Nylon powder is poured into a printer's hopper through a finger grid in its sloping wall, and a neck round that grid has to guide the powder in and take a screw cap. Heights count from the outside of the wall, which is 2 mm stainless steel 304 and square to the neck's axis: the grid's slots fill a field of 63 × 64 mm centred on the axis, the cap's M100 × 2 thread lies at 10 to 20 mm when shut, and its flat gasket, 2 mm thick and 84 to 101 mm across, then has its free underside at 22 mm and should be squeezed by a fifth. We make 300 hoppers a year; the neck stays at room temperature, is opened by hand about once a job, and gets powder on its thread.

The grid's field measures √(63² + 64²) = 90 mm from corner to corner, so a 92 mm bore leaves every slot open. The neck is turned from 304 tube, the same steel as the wall, and TIG-welded to it.

Its rim stands 22.4 mm above the wall. That squeezes the gasket by 0.4 of its 2 mm, the fifth that is asked for. The rim is a flat ring 2.5 mm wide, and the gasket overlaps it on both sides.

The M100 × 2 thread starts 10 mm up. Below it the foot is plain and 97 mm across, just under the thread's root. This keeps the thread away from the weld, and powder that the cap pushes down can drop off the end of the thread. The foot's wall is 2.5 mm, close to the sheet's 2 mm, so both heat alike under the torch.

A 1.5 mm chamfer at the top helps the cap to start straight. The neck is passivated with the hopper.

The model, in OpenSCAD:

```openscad
// Fill neck.

$fn = 192;

FILL_D = 100;
NECK_THREAD = [10, 22.4];

r = FILL_D / 2;
low = NECK_THREAD[0];
high = NECK_THREAD[1];

// A profile of (radius, z) turned about z.
module turned(points) {
    rotate_extrude() polygon(points);
}

turned([
    [r - 4, 0],
    [r - 1.5, 0],
    [r - 1.5, low],
    [r, low],
    [r, high - 1.5],
    [r - 1.5, high],
    [r - 4, high]
]);
```
